Please design the bar that holds a welding robot's incoming lines down on the floor of its base, so that a tug of 200 N on any of them stops there.

Measured along the bar from the midpoint between its screws, the lines lie at −36 (16 mm thick), −16 (14), 0 (6), 11 (6), 22 (6) and 38 (13). All rest on a rubber pad that is 1.6 mm thick when tight. Two M6 × 25 screws come up from below at ±56; after floor and pad, 14.4 mm of each is left for the bar. There is no access for a tool from above once the base is assembled. The lines run square to the bar and are soft-sheathed or braided. Along the lines there is room for 30 mm. 300 a year.

Since the screws arrive from below, the bar itself carries the threads: M6, 18 mm deep, at ±56. The screws engage 14.4 mm, more than twice their diameter, which suits aluminium.

Each line gets its own round-topped groove, 0.3 mm shallower than the line, so the pad presses every one home even though they range from 6 to 16 mm. Whether that holds 200 N is to be tested. At least 5 mm of metal stands between neighbouring grooves. The bar is 26 mm high, which leaves 10.3 over the deepest groove, where it would bend. It is 14 thick, enough for 4 mm of wall beside each thread.

I mill it from 6061 flat bar in two set-ups. The groove mouths are rounded to 1 mm and the whole piece is tumbled, because a sharp edge would cut a sheath that is pressed against it.

The model, in build123d:

```python
"""Harness clamp. x runs along the bar from the midpoint between its screws, y up from the pad, z along the lines."""

import math
from typing import NamedTuple
from build123d import *

STOCK = 3  # on machined faces of castings
LEAD_IN = 0.5
RING_LEAD = (2.5, 20)  # length and angle of the lead-in that squeezes an O-ring
PITCH = {3: 0.5, 4: 0.7, 5: 0.8, 6: 1, 8: 1.25, 10: 1.5, 12: 1.75, 14: 2, 16: 2}  # ISO 261
TAP_DRILL = {3: 2.5, 4: 3.3, 5: 4.2, 6: 5, 8: 6.8, 10: 8.5, 12: 10.2}
WAYS = {"+X": (1, 0, 0), "-X": (-1, 0, 0), "+Y": (0, 1, 0), "-Y": (0, -1, 0), "+Z": (0, 0, 1), "-Z": (0, 0, -1)}
CUT = Mode.SUBTRACT


def across(axis, level):
    """The sketch plane across an axis at that level; its two coordinates are the other two, in the order x, y, z."""
    return {"X": Plane.YZ.offset(level), "Y": Plane.XZ.offset(-level), "Z": Plane.XY.offset(level)}[axis]


def seat(way, level, spot=(0, 0), turn=0):
    """The place of a part whose own z points that way."""
    plane = across(way[1], level)
    return Plane(plane.from_local_coords(spot), x_dir=plane.x_dir, z_dir=WAYS[way]).location * Rot(0, 0, turn)


def polar(radius, angle, centre=(0, 0)):
    return (centre[0] + radius * math.cos(math.radians(angle)), centre[1] + radius * math.sin(math.radians(angle)))


def corners(points):
    """An anticlockwise polygon (u, v, corner radius) as the circles that it runs round; hollow corners get a negative radius."""
    circles = []
    for before, (u, v, r), after in zip(points[-1:] + points, points, points[1:] + points[:1]):
        a, b = (Vector(before[:2]) - Vector(u, v)).normalized(), (Vector(after[:2]) - Vector(u, v)).normalized()
        centre = Vector(u, v) + (a + b) * (r / abs(a.cross(b).Z))
        circles.append((centre.X, centre.Y, math.copysign(r, b.cross(a).Z)))
    return circles


def arcs(circles, inset=0):
    """Start, middle, end and radius of each arc of the outline that runs anticlockwise round the circles."""
    circles = [(u, v, r - inset) for u, v, r in circles]
    normals = []
    for (u0, v0, r0), (u1, v1, r1) in zip(circles, circles[1:] + circles[:1]):
        normals.append(math.degrees(math.atan2(v1 - v0, u1 - u0) - math.acos((r0 - r1) / math.hypot(u1 - u0, v1 - v0))))
    runs = []
    for (u, v, r), enter, leave in zip(circles, normals[-1:] + normals, normals):
        swept = (leave - enter) % 360 if r > 0 else -((enter - leave) % 360)
        runs.append((*(polar(r, enter + swept * share, (u, v)) for share in (0, 0.5, 1)), r))
    return runs


def outline(circles, inset=0):
    runs, edges = arcs(circles, inset), []
    for (start, middle, end, _), following in zip(runs, runs[1:] + runs[:1]):
        edges += [Edge.make_three_point_arc(start, middle, end), Edge.make_line(end, following[0])]
    return Face(Wire(edges))


def slab(axis, circles, start, end, inset=0, mode=Mode.ADD):
    """The outline, extruded along an axis."""
    extrude(across(axis, start) * outline(circles, inset), amount=end - start, dir=WAYS["+" + axis], mode=mode)


def turned(points, way="+Z", spot=(0, 0), mode=Mode.ADD, arc=360):
    """A profile of (radius, level) or (radius, level, fillet), revolved about the axis through the spot."""
    with BuildSketch(Plane.XZ) as section:
        Polygon(*[p[:2] for p in points], align=None)
        for r, level, size in [p for p in points if len(p) == 3]:
            fillet(section.vertices().sort_by_distance((r, level))[0], size)
    place = seat(way, 0, spot)
    revolve((place * section.sketch).faces(), Axis(place.position, WAYS[way]), arc, mode=mode)


class Bores(NamedTuple):
    """Like holes that open toward way, from a face at that level. kind: plain, through, reamed, seat (H7, with a lead-in), ring seat (with a lead-in for an O-ring),
    tapped or tapped through. fine: the pitch of a fine thread. frame: the one in which slanted holes are given."""

    way: str
    level: float
    spots: list
    d: float
    depth: float
    kind: str = "plain"
    fine: float = 0
    frame: Location = Pos()

    def places(self, lift=0):
        return [self.frame * seat(self.way, self.level, spot) * Pos(0, 0, lift) for spot in self.spots]

    def pitch(self):
        return self.fine or PITCH.get(self.d, 0)

    def tap_drill(self):
        return self.d - self.fine if self.fine else TAP_DRILL[self.d]

    def cut(self):
        r = self.d / 2
        wall = [(r, STOCK + 1), (r, -self.depth)]
        if self.kind.endswith("seat"):
            length, angle = RING_LEAD if self.kind == "ring seat" else (LEAD_IN, 45)
            mouth = r + length * math.tan(math.radians(angle))
            wall = [(mouth, STOCK + 1), (mouth, 0), (r, -length), (r, -self.depth)]
        if self.kind == "tapped":
            core, bottom = self.tap_drill() / 2, -self.depth - 3 * self.pitch()
            wall += [(core, -self.depth), (core, bottom), (0.01, bottom - 0.6 * core)]
        with BuildPart() as tool:
            turned([(0, STOCK + 1), *wall[: -1 if self.kind == "tapped" else None], (0, wall[-1][1])])
        add([place * tool.part for place in self.places()], mode=CUT)


CARRIER_SEAT = (150, 73)  # diameter and level of the step on which the loop carrier turns
ANCHOR_SCREWS = (-56, 56)
WELD_CABLE, POWER_CABLE, ENCODER_CABLE, GAS_HOSE, FEEDER_LEAD = 16, 14, 13, 6, 6
CARRIER = (CARRIER_SEAT[0] + 0.8, 193, 24)  # bore, outside, height
AXLE_SEAT = CARRIER[1] / 2 - 0.5
ROLLER_START = AXLE_SEAT + 1
ROLLER_WALL = 1.6
LANE_PLAY = 0.5
ROLLER_LANES = (POWER_CABLE + LANE_PLAY, WELD_CABLE + LANE_PLAY)  # widths of the inner and the outer one
ROLLER_GROOVES = [(start, start + lane) for start, lane in zip((ROLLER_WALL, 2 * ROLLER_WALL + ROLLER_LANES[0]), ROLLER_LANES)]
INNER_LANE, OUTER_LANE = (ROLLER_START + sum(groove) / 2 for groove in ROLLER_GROOVES)
WELD_LINE, POWER_LINE, ENCODER_LINE = (WELD_CABLE, -36, OUTER_LANE), (POWER_CABLE, -16, INNER_LANE), (ENCODER_CABLE, 38, OUTER_LANE)
GREASE_LINE, GAS_LINE, CONTROL_LINE = (6, 0, 0), (GAS_HOSE, 11, INNER_LANE - 3.5), (FEEDER_LEAD, 22, INNER_LANE + 3.5)
HARNESS_CLAMP = (132, 26, 14)  # length, height, thickness
CLAMP_SQUEEZE = 0.3  # its grooves are that much shallower than the lines, which the rubber pad presses into them
CLAMP_PROFILE = [
    *[circle for d, y, _ in (WELD_LINE, POWER_LINE, GREASE_LINE, GAS_LINE, CONTROL_LINE, ENCODER_LINE) for circle in ((y - d / 2 - 1, 1, 1), (y, d / 2 - CLAMP_SQUEEZE, -d / 2), (y + d / 2 + 1, 1, 1))],
    *corners([(HARNESS_CLAMP[0] / 2 * u, HARNESS_CLAMP[1] * v, 2) for u, v in ((1, 0), (1, 1), (-1, 1), (-1, 0))]),
]
CLAMP_THREADS = Bores("-Y", 0, [(y, HARNESS_CLAMP[2] / 2) for y in ANCHOR_SCREWS], 6, 18, "tapped")

with BuildPart() as clamp:
    slab("Z", CLAMP_PROFILE, 0, HARNESS_CLAMP[2])
    CLAMP_THREADS.cut()

result = clamp.part
```
